- Brings the light of one backplane LED to a status window at the front of a drive tray. No power on the tray.
- Datum, mm: x from the face's left edge, y back from the face, z from mid-height.
- LED at x 0.95, y 176, z 4.55. Window film's back at y 0.3; the light must arrive at x 3.9, z 4.8, through a 1.8 x 2.6 hole in the housing's front wall, y 0.3–2.4.
- Runs along a steel rail, 0.8 thick, inner face x 0.1, from y 19.8 to 172.8; the rail can be pierced. A ledge above has its underside at z 6. The drive's side begins at x 1.8.
- A second pipe runs below, its top at z 2.2 along the rail; the lights must not mix.
- 5 to 60 °C. 500,000 a year.

Light over 175 mm needs a clear solid with air round it, so I mould the pipe in polycarbonate in a polished tool. The room beside the drive sets a section of 1.5 x 2.3 mm. It runs straight along the rail and shifts to the window between y 15 and 5.5, at about 17 degrees with 7 mm bends, gentle enough for total reflection.

Touching steel would lose light. Four small ears, 44 mm apart, hold the pipe 0.1 mm off the rail and reach down toward the second pipe to keep the two from touching. Each ear has a 1.4 mm peg, heat-staked through the rail.

Polycarbonate grows more than steel: over the 88 mm from the second ear to the last, 40 K makes 0.19 mm. The staked heads fill their countersinks, so the pipe must take that up as strain; to be tested. Only the second peg fits closely, in a 1.5 mm hole. The others have 1.9 mm holes, which allow 0.25 mm either way for mould shrinkage. The rear end stops 1 mm short of the LED.

CAD program (FreeCAD, mm):

```python
"""Health pipe."""

import math

import FreeCAD as App
import Part
from FreeCAD import Vector

HALF = 13                       # half the height of the bezel
T = 0.8
CLOSE_STAKE, WIDE_STAKE = (0.1, 1), (0.5, 1.2)
LEFT = 0.1
PIPE_W, PIPE_H, PIPE_TIP, PIPE_END = 1.5, 2.3, 0.7, 175
PIPE_X, LAMP_X = LEFT + 0.1, 3.9
HEALTH_Z, ACTIVITY_Z = (4.55, 4.8), (1.05, -4.8)            # in the rail, at the window
PIPE_BEND_Y, PIPE_BEND_R = (5.5, 15), 7
GUIDE_Z = (HEALTH_Z[0] + ACTIVITY_Z[0]) / 2
PIPE_STAKE_D, PIPE_EAR_L, PIPE_EAR_H, PIPE_STAKE_PITCH = 1.4, 2.4, 1.5, 44      # ears between the pipes are heat-staked to the rail
PIPE_FITS = (WIDE_STAKE, CLOSE_STAKE, WIDE_STAKE, WIDE_STAKE)                   # the ear nearest the middle locates the pipe
HEALTH_STAKES = [(26 + i * PIPE_STAKE_PITCH, GUIDE_Z + 0.45, fit) for i, fit in enumerate(PIPE_FITS)]


def band(points, width, radius):
    """A strip of even width along a centre line with rounded corners; its two ends run parallel."""
    start, bend, unbend, end = (Vector(*point) for point in points)
    along, slant = (bend - start).normalize(), (unbend - bend).normalize()
    half_angle = along.getAngle(slant) / 2
    reach = radius * math.tan(half_angle)                       # from a corner to the ends of its arc
    inward = (slant - along).normalize() * (radius / math.cos(half_angle) - radius)     # from a corner to the middle of its arc
    n = Vector(-along.y, along.x) * (width / 2)
    m = Vector(-slant.y, slant.x) * (width / 2)
    mid = (n + m).normalize() * (width / 2)
    centre = [
        (start, n),
        (bend - along * reach, n), (bend + inward, mid), (bend + slant * reach, m),
        (unbend - slant * reach, m), (unbend - inward, mid), (unbend + along * reach, n),
        (end, n),
    ]
    left = [p + offset for p, offset in centre]
    right = [p - offset for p, offset in reversed(centre)]

    edges = []
    for side, other in ((left, right), (right, left)):
        a, b, c, d, e, f, g, h = side
        edges += [
            Part.LineSegment(a, b).toShape(),
            Part.Arc(b, c, d).toShape(),
            Part.LineSegment(d, e).toShape(),
            Part.Arc(e, f, g).toShape(),
            Part.LineSegment(g, h).toShape(),
            Part.LineSegment(h, other[0]).toShape(),
        ]
    return Part.Face(Part.Wire(edges))


def stake(y, z, fit, d, staked, grip=T):
    """Plastic peg through the sheet; heat-staked, it fills its countersink."""
    play, flare = fit
    hole, head = d + play, d + flare
    sink = (head - hole) / 2
    spare = sink * (head ** 2 + head * hole + hole ** 2) / (3 * d ** 2)
    neck = grip - sink
    base, out = Vector(LEFT, y, z), Vector(-1, 0, 0)
    if staked:
        peg = Part.makeCylinder(d / 2, neck, base, out)
        return peg.fuse(Part.makeCone(hole / 2, head / 2, sink, base + out * neck, out))
    return Part.makeCylinder(d / 2, neck + spare, base, out)


def pipe_plan():
    """Centre line of a light pipe, seen from above."""
    x = PIPE_X + PIPE_W / 2
    return [(LAMP_X, PIPE_TIP), (LAMP_X, PIPE_BEND_Y[0]), (x, PIPE_BEND_Y[1]), (x, PIPE_END)]


def light_pipe(z_rail, z_lamp, places, staked):
    plan = band(pipe_plan(), PIPE_W, PIPE_BEND_R)
    plan.translate(Vector(0, 0, -HALF))
    profile = [(PIPE_TIP, z_lamp), (PIPE_BEND_Y[0], z_lamp), (PIPE_BEND_Y[1], z_rail), (PIPE_END, z_rail)]
    side = band(profile, PIPE_H, PIPE_BEND_R)
    side.Placement = App.Placement(Vector(), App.Rotation(Vector(1, 1, 1), 120))       # x to y, y to z
    pipe = plan.extrude(Vector(0, 0, 2 * HALF)).common(side.extrude(Vector(2 * LAMP_X, 0, 0)))
    ears = [                                    # ears keep it off the rail and off the other pipe
        Part.makeBox(
            PIPE_X + PIPE_W - LEFT, PIPE_EAR_L, PIPE_EAR_H,
            Vector(LEFT, y - PIPE_EAR_L / 2, z - PIPE_EAR_H / 2),
        )
        for y, z, _ in places
    ]
    stakes = [stake(y, z, fit, PIPE_STAKE_D, staked) for y, z, fit in places]
    return pipe.multiFuse(ears + stakes).removeSplitter()


staked = True

result = light_pipe(*HEALTH_Z, HEALTH_STAKES, staked)
Part.show(result)
```
